- Carries the battery under a powered chair and comes off downward with it for a change, then out sideways.
- Battery: 3.1 kg, 150 mm along the chair, 290 across, 56 high. Centre at x = 290, y = 0 (x from the rear axle). M5 threads in its base at x = 225 and 355, y = ±135.
- Chassis sides: inner faces at y = ±209, each with 4.5 mm holes at x = 170, 265 and 360, 92 mm above the floor. Screws enter from outside, and nobody can hold a nut inside.
- Nothing may hang lower than 60 mm above the floor. The battery's base may sit at 80 mm at most.
- Load: the battery at 3 g over kerbs, about 100 N.
- Dust and the odd splash from below.
- 30 a year.

A floor with two upturned sides does the whole job, so I cut it from 2 mm aluminium sheet and bend it twice. The floor's underside is at 74 mm, which leaves room for the battery's screw heads above the 60 mm limit.

Half the bump load, 50 N, enters at each row of battery screws, 73.5 mm from the side. That makes 3.7 N m on a floor 225 mm long, or 214 mm between its screw holes: 3700 / (214 × 2² / 6) = 26 MPa, so 2 mm is plenty.

The sides rise to 100 mm and take three fixings each. Two millimetres would hold under three turns of an M4 thread, so the 5.4 mm holes are for clinch nuts. These stay in the tray while the screws come from outside. The floor is 417 mm wide, 0.5 mm clear of the chassis on each side, so it drops without jamming. Four 5.5 mm holes pass the battery screws.

The model, in CadQuery:

```python
"""Belly tray."""

import cadquery as cq

CLEARANCE = {2: 2.4, 2.5: 2.9, 3: 3.4, 4: 4.5, 5: 5.5, 6: 6.6, 8: 9}  # ISO 273 medium

BEND_RADIUS = 1.25  # inside, in thicknesses
WEB_Y, WEB = 213, 4
WEB_IN = WEB_Y - WEB
BELLY_X, BELLY_Z, BELLY, BELLY_SCREWS = (150, 375), 74, 2, [(x, 92) for x in (170, 265, 360)]
BELLY_HALF, BATTERY_X = WEB_IN - 0.5, 290
CLINCH_NUTS = {3: (4.2, 6.3, 1.5), 4: (5.4, 7.9, 2)}
BATTERY_SIZE, BATTERY_THREAD = (290, 150, 56), 5

(back, front), top = BELLY_X, BELLY_Z + 26
length, middle = front - back, (back + front) / 2
radius = BELLY * BEND_RADIUS

inside = (
    cq.Workplane("XY", origin=(middle, 0, BELLY_Z + BELLY))
    .box(length, 2 * (BELLY_HALF - BELLY), top - BELLY_Z - BELLY, centered=(True, True, False))
    .edges("|X and <Z")
    .fillet(radius)
)
tray = (
    cq.Workplane("XY", origin=(middle, 0, BELLY_Z))
    .box(length, 2 * BELLY_HALF, top - BELLY_Z, centered=(True, True, False))
    .edges("|X and <Z")
    .fillet(radius + BELLY)
    .cut(inside)
    .edges("|Y and >Z")
    .fillet(4)
)

screw_holes = (
    cq.Workplane("XZ")
    .pushPoints(BELLY_SCREWS)
    .circle(CLINCH_NUTS[4][0] / 2)
    .extrude(WEB_Y, both=True)
)
# The battery lies across the tray
battery_holes = (
    cq.Workplane("XY", origin=(BATTERY_X, 0, BELLY_Z - 1))
    .rarray(BATTERY_SIZE[1] - 4 * BATTERY_THREAD, BATTERY_SIZE[0] - 4 * BATTERY_THREAD, 2, 2)
    .circle(CLEARANCE[BATTERY_THREAD] / 2)
    .extrude(BELLY + 2)
)

result = tray.cut(screw_holes).cut(battery_holes)
```
